- Undriven pivot of a tilting rotor ring. The wing carries its bearing and is pulled off along the axis for transport.
- Datum: the ring's flat pad; z outward along the tilt axis.
- Pad: 29 mm across, with a 10.3 mm centring recess and four M2.5 threads on a 21 mm circle
- Ball bearing 5 x 11 x 5: from z 4.5 to 9.5, in a cup whose face is at z 4.5. The hole behind it ends at z 11.5.
- The ring's other pivot fixes it along the axis; this one must be free to move 1 mm outward before it touches anything.
- 25 N across the bearing, 105° of swing
- Drizzle and dust
- 120 a year

The journal must slide in the bearing each time the wing comes off, so it is finished to 4.98 mm and bevelled at its end. It stops at z 10.5, 1 mm short of the hole's end.

That last millimetre is the float, which keeps ring and wing from squeezing each other along the axis. The shoulder, 6.4 mm across, ends at z 3, 1.5 mm from the bearing, so it does not touch first.

From there the bearing's middle is 4 mm away: 25 N x 4 mm over a 4.98 mm journal gives 8 MPa. Steel would only add weight, and 7075 aluminium turns cleanly to size. Bare, it would pit in the drizzle against the steel bearing and bind there, so the pivot is anodised black; the journal's 4.98 mm is measured over the coat.

A 28 mm flange, 2.5 thick, spreads the load over the pad, and a 10 mm pilot, 1 high, centres it. Only 2 mm remain between flange and cup, so the four screw holes are countersunk and no head stands in that gap.

CAD program (build123d, mm):

```python
"""Idle pivot."""

import math
from build123d import *

BAY_R = 113
PAD_X = 108.5
PIVOT_FLANGE_D, PIVOT_FLANGE, PIVOT_PCD, PIVOT_PILOT = 28, 2.5, 21, (10, 1)
PIVOT_DOWEL, DOWEL_ANGLE = (2, 6), 225  # between two screws: a driven pivot fits its ring one way only
PIVOT_BORE, PIVOT_HEX, HEX_PLAY = 8.5, 11, 0.04
TILT_BEARING, IDLE_BEARING = (12, 21, 5), (5, 11, 5)  # 6801 and 685
BEARING_X = BAY_R
PIVOT_SLIP = 0.02
CRANK_X = 131.5
CRANK_THICK = 6
FLOAT = 1.5


def polar(radius, degrees):
    return radius * math.cos(math.radians(degrees)), radius * math.sin(math.radians(degrees))


def round_bar(diameter, start, way, length):
    return Solid.make_cylinder(diameter / 2, length, Plane(origin=start, z_dir=way))


DOWEL_AT = polar(PIVOT_PCD / 2, DOWEL_ANGLE)
FLANGE_HOLE, FLANGE_SINK = 2.7, 5.6  # for ISO 10642 M2.5
PIVOT_SEAT = BEARING_X - PAD_X
PIVOT_LENGTH = CRANK_X + CRANK_THICK - PAD_X


def pivot_profile(kind):
    """Radius and z of a pivot's outside, from the pilot to the end. kind: hollow (driven), wire or idle."""
    bore, _, width = IDLE_BEARING if kind == "idle" else TILT_BEARING
    r, step, journal = (bore - PIVOT_SLIP) / 2, PIVOT_SEAT - FLOAT * (kind != "hollow"), PIVOT_SEAT + width
    shoulder, pilot, flange = bore / 2 + 0.7, PIVOT_PILOT[0] / 2, PIVOT_FLANGE_D / 2
    start = [(pilot - 0.3, -PIVOT_PILOT[1]), (pilot, 0.3 - PIVOT_PILOT[1]), (pilot, 0), (flange, 0), (flange, PIVOT_FLANGE - 0.4), (flange - 0.4, PIVOT_FLANGE),
             (shoulder, PIVOT_FLANGE), (shoulder, step), (r, step)]
    if kind == "idle":
        return start + [(r, journal + 0.3), (r - 0.7, journal + 1)]
    return start + [(r, journal + FLOAT), (r - 0.02, journal + FLOAT + 0.5), (r - 0.02, PIVOT_LENGTH - 0.8), (r - 0.82, PIVOT_LENGTH)]


def hexagon(flats):
    """Its flats face x."""
    with BuildSketch() as shape:
        RegularPolygon(flats / 2, 6, major_radius=False, rotation=30)
    return shape.sketch


kind = "idle"

outside, r = pivot_profile(kind), 0 if kind == "idle" else PIVOT_BORE / 2
with BuildPart() as part:
    with BuildSketch(Plane.XZ):
        Polygon((r, outside[0][1]), *outside, (r, outside[-1][1]), align=None)
    revolve(axis=Axis.Z)
    with Locations((0, 0, PIVOT_FLANGE)):
        with PolarLocations(PIVOT_PCD / 2, 4):
            add(Solid.make_cone(FLANGE_HOLE / 2, FLANGE_SINK / 2, (FLANGE_SINK - FLANGE_HOLE) / 2, Plane.XY.offset((FLANGE_HOLE - FLANGE_SINK) / 2)), mode=Mode.SUBTRACT)
            Cylinder(FLANGE_HOLE / 2, 3 * PIVOT_FLANGE, mode=Mode.SUBTRACT)
    if kind == "hollow":  # a hexagon drives the crank, which stops on its shoulders
        with BuildSketch(Plane.XY.offset(PIVOT_LENGTH)):
            Circle(PIVOT_FLANGE_D / 2)
            add(hexagon(PIVOT_HEX - HEX_PLAY), mode=Mode.SUBTRACT)
        extrude(amount=-CRANK_THICK, mode=Mode.SUBTRACT)
        add(round_bar(PIVOT_DOWEL[0], (*DOWEL_AT, 0), (0, 0, 1), PIVOT_FLANGE), mode=Mode.SUBTRACT)  # reamed H7

result = part.part
```
